This part closes the top of a press cylinder, 65 mm outside, against oil at 650 bar, which pushes it upward with 103 kN. Measured from the cylinder's top face, the cylinder has an M52x1.5 thread 17 mm deep and a smooth 45 mm bore from 24 mm down, and the piston must stop 34 mm down. A return spring, 27 mm outside, hangs from an anchor whose top bears 19 mm above that face; an M6 cap screw holds it with up to 555 N and goes in from above, through the port of the gauge stem (M16x1.5 to ISO 6149, 12.5 mm long), which needs the same oil. A hose coupler with a 1/4 NPT thread enters from the side, 13 mm above the face; 2,000 a year.

Nearly everything here is round about one axis, so the base is turned from C45, and only the side port and small holes are drilled on a mill.

A 34 mm spigot enters the cylinder and its end stops the piston. The O-ring groove is near the tip, 25.3 to 31 mm down, in the smooth bore, so the thread stays free of oil pressure. About 12 mm of M52 thread holds the thrust: 103,000 N / (π x 51 x 6) mm² = 107 MPa in shear, taking half the length as steel.

A 29 mm room for the spring runs up to a 7 mm web with a hole for the M6 screw. Above the web the gauge port is 19 mm deep: 6 mm for the screw's head, 12.5 mm for the stem and 0.5 mm to spare. A 3 mm hole through the web leads oil to the gauge. Under a flat web the spring's anchor would cover nearly all of its lower end: only 0.3 mm of its width would show, inside the 9 mm mouth of the anchor's screw hole, and that mouth has no way out to the oil, so the gauge could stand at zero over a loaded ram. The anchor therefore bears on a seat 12 mm across; round it the room is turned 1 mm higher, which leaves the web 6 mm thick there. Oil comes in over the anchor's rim, and 1.2 mm of the hole's width stays open to it however the anchor sits. Fully tightened, at about 9 kN, the M6 screw presses the seat's 45 mm² with 200 MPa, which C45 bears.

The head is 65 mm across, 68 mm over the bead round it, and 45 mm high. A 20 mm spot face gives the hose port a flat start, and two 6 mm holes on top take a pin wrench.

The part in CadQuery (millimetres):

```python
"""Cylinder base."""

from math import radians, tan
import cadquery as cq

M16_FINE = (16, 1.5)
M52_FINE = (52, 1.5)
NPT_1_4 = (13.34, 1.411)  # ASME B1.20.1, cut by a taper tap; the cone is drawn straight, at its size halfway in
TAPER_CORES = {NPT_1_4: 11.4}
CLEAR_M6 = 6.6
DRILL_POINT = 118
CYLINDER_D = 65
CAP_H, BEAD_W, BEAD_H, PORT_Z = 45, 8, 1.5, 13
BORE = 45
PLAY = 0.06
SCREW_IN = 17
RELIEF = 4
SPIGOT_L = 34
SEAL_ROOT = 39
SEAL_W = 5.7
SEAL_LAND = 3
SPRING_ROOM, WEB, WRENCH_HOLE, WRENCH_SPAN = 29, 7, 6, 46
GAUGE_PORT_DEPTH, BLEED_D, BLEED_X = 19, 3, -5.7
ANCHOR_SEAT, SEAT_STEP = 12, 1  # the room is higher round the anchor's seat, so that oil reaches the gauge's hole
GAUGE_PORT_MOUTH, GAUGE_PORT_THROAT, GAUGE_PORT_CONE = 17.8, 16.5, 2.4  # ISO 6149-1, M16 x 1.5
OIL_WAY = 4
PORT_FACE = CYLINDER_D / 2 - 1.5
PORT_SPOT = 20
PIPE_THREAD = 11.5
CAP_SEAL_AT = SEAL_LAND - SPIGOT_L
CAP_ROOF = CAP_H - GAUGE_PORT_DEPTH - WEB
FITTING_STUD = 12.5


def point_length(d):
    """Length of a drill's point."""
    return d / 2 / tan(radians(DRILL_POINT / 2))


def core(thread):
    """The tapping size of a thread."""
    return TAPER_CORES.get(thread, round(thread[0] - thread[1], 1))


def relief(thread):
    """Diameter of the groove in which an outside thread ends."""
    return thread[0] - 1.6 * thread[1]


def turned(*points):
    """A solid of revolution about z from (diameter, z) points."""
    outline = [(0, points[0][1]), *[(d / 2, z) for d, z in points if d], (0, points[-1][1])]
    return cq.Workplane("XZ").polyline(outline).close().revolve(360, (0, 0, 0), (0, 1, 0))


def ring(outside, inside, height, z=0):
    return cq.Workplane("XY", origin=(0, 0, z)).circle(outside / 2).circle(inside / 2).extrude(height)


def drilled(d, depth):
    """A drilled hole with its point, down from z = 0."""
    return turned((0, -depth - point_length(d)), (d, -depth), (d, 0))


def tapped(thread, depth):
    """A blind tapped hole, drilled two pitches deeper than its thread."""
    d, pitch = thread
    return drilled(core(thread), depth + 2 * pitch).union(turned((d, -depth), (d, 0)))


thread, spigot, r = M52_FINE[0], BORE - PLAY, CYLINDER_D / 2

# screwed into the cylinder
base = turned((spigot - 1, -SPIGOT_L), (spigot, 1 - SPIGOT_L), (spigot, -SCREW_IN), (thread - 2, -SCREW_IN), (thread, 1 - SCREW_IN),
              (thread, 0), (CYLINDER_D, 0), (CYLINDER_D, CAP_H - 1), (CYLINDER_D - 2, CAP_H))

bead = (
    cq.Workplane("XZ")
    .moveTo(r, PORT_Z - BEAD_W / 2)
    .threePointArc((r + BEAD_H, PORT_Z), (r, PORT_Z + BEAD_W / 2))
    .close()
    .revolve(360, (0, 0, 0), (0, 1, 0))
)

base = (
    base.union(bead)
    .cut(ring(thread, relief(M52_FINE), RELIEF, -RELIEF))
    .cut(ring(BORE, SEAL_ROOT, SEAL_W, CAP_SEAL_AT))
    .cut(turned((SPRING_ROOM, -SPIGOT_L), (SPRING_ROOM, CAP_ROOF + SEAT_STEP), (ANCHOR_SEAT, CAP_ROOF + SEAT_STEP), (ANCHOR_SEAT, CAP_ROOF)))
)

# gauge port with its O-ring's cone; the spring's draw screw goes in through it
port_cone = turned((core(M16_FINE), -GAUGE_PORT_CONE - 1), (GAUGE_PORT_THROAT, -GAUGE_PORT_CONE), (GAUGE_PORT_MOUTH, 0))
base = (
    base.faces(">Z").workplane(origin=(0, 0, CAP_H))
    .pushPoints([(0, 0)]).hole(CLEAR_M6)
    .pushPoints([(0, 0)]).cboreHole(core(M16_FINE), M16_FINE[0], FITTING_STUD + 2.5, GAUGE_PORT_DEPTH)
    .pushPoints([(BLEED_X, 0)]).hole(BLEED_D)
    .cut(port_cone.translate((0, 0, CAP_H)))
)

for y in (-WRENCH_SPAN / 2, WRENCH_SPAN / 2):  # for a pin wrench
    base = base.cut(drilled(WRENCH_HOLE, WRENCH_HOLE).translate((0, y, CAP_H)))

# hose port, 1/4 NPT, in a spot face
spot_face = cq.Workplane("XY").circle(PORT_SPOT / 2).extrude(5)
for tool in (spot_face, tapped(NPT_1_4, PIPE_THREAD), drilled(OIL_WAY, PORT_FACE)):
    base = base.cut(tool.rotate((0, 0, 0), (0, 1, 0), 90).translate((PORT_FACE, 0, PORT_Z)))

result = base
```
